A sheave takes up the slack of a robot's hose conduit. It needs a carriage that runs on two rods and is pushed back by a spring on each.

Measured from the sheave's axis when fully back, and from the tray below:
- Stainless rods, 16 across, 64 apart, 59 mm above the tray.
- End blocks 119 mm behind and 348 mm ahead. The carriage must be what meets them, never the sheave.
- Travel at least 240 mm.
- The sheave is 182 across and hangs below, its hub 46.5 mm above the tray. Its pin is pressed into a 12 mm hole.
- The springs, 22 across, lie round the rods ahead of the carriage and need 110 mm when fully squeezed.
- The conduit pulls the sheave forward with up to 152 N, 28 mm above the tray.
- Chips, mist, no greasing. 300 a year.

Running dry on stainless rods points to acetal. At 300 a year it is milled from plate; a mould would not pay.

The pull acts 31 mm below the rods and tries to tip the carriage. With a friction of 0.3 it would jam if the guides were shorter than 2 x 0.3 x 31 = 19 mm. The crosshead is 62 long, so it slides freely, with 0.2 mm of play on the rods. Both bores are cut in one set-up to keep them parallel.

From the crosshead a stem 24 wide reaches forward between the springs, 9 mm clear of each. It holds the pin and ends 92 mm ahead of it, 1 mm beyond the sheave's rim, so the stem takes the stop. Travel is 256 mm and leaves the springs 149. The stem's roots are rounded to 8 mm.

The part in FreeCAD (millimetres):

```python
"""Conduit slider."""

import math
import FreeCAD as App
import Part
from FreeCAD import Vector

SHEAVE_Y = -114
SHEAVE_D = 182
ROD_D, ROD_XS, ROD_Z, ROD_FACES = 16, (-32, 32), 59, (-233, 234)  # the last: the inner faces of their two blocks
SLIDER_Z, SLIDER_HEAD, SLIDER_STEM, SLIDER_ROOT = (ROD_Z - 12, ROD_Z + 12), (92, 62), 24, 8
SLIDER_BACK, SLIDER_NOSE = ROD_FACES[0] - SHEAVE_Y, SHEAVE_D / 2 + 1  # from the sheave's axis; each meets a block
SLIDER_BORES = [
    Part.makeCylinder((ROD_D + 0.2) / 2, SLIDER_HEAD[1] + 0.5, Vector(x, SLIDER_BACK, ROD_Z), Vector(0, 1, 0))
    for x in ROD_XS
]
SLIDER_EYE = Part.makeCylinder(12 / 2, SLIDER_Z[1] - SLIDER_Z[0] + 0.5, Vector(0, 0, SLIDER_Z[1]), Vector(0, 0, -1))


def slider_body():
    """A crosshead on the rods, and a stem that reaches forward between the springs."""
    (wide, long), half = SLIDER_HEAD, SLIDER_STEM / 2
    thick = SLIDER_Z[1] - SLIDER_Z[0]
    side = [(wide / 2, SLIDER_BACK), (wide / 2, SLIDER_BACK + long), (half, SLIDER_BACK + long), (half, SLIDER_NOSE)]
    points = [Vector(x, y, SLIDER_Z[0]) for x, y in side + [(-x, y) for x, y in side[::-1]]]
    body = Part.Face(Part.makePolygon(points + points[:1])).extrude(Vector(0, 0, thick))

    def upright(e):
        return e.BoundBox.ZLength > thick - 0.1

    def at_root(e):
        c = e.CenterOfMass
        return math.dist((abs(c.x), c.y), side[2]) < 0.1

    body = body.makeFillet(2, [e for e in body.Edges if upright(e) and not at_root(e)])
    return body.makeFillet(SLIDER_ROOT, [e for e in body.Edges if upright(e) and at_root(e)])


result = slider_body().cut(SLIDER_BORES + [SLIDER_EYE])
Part.show(result)
```
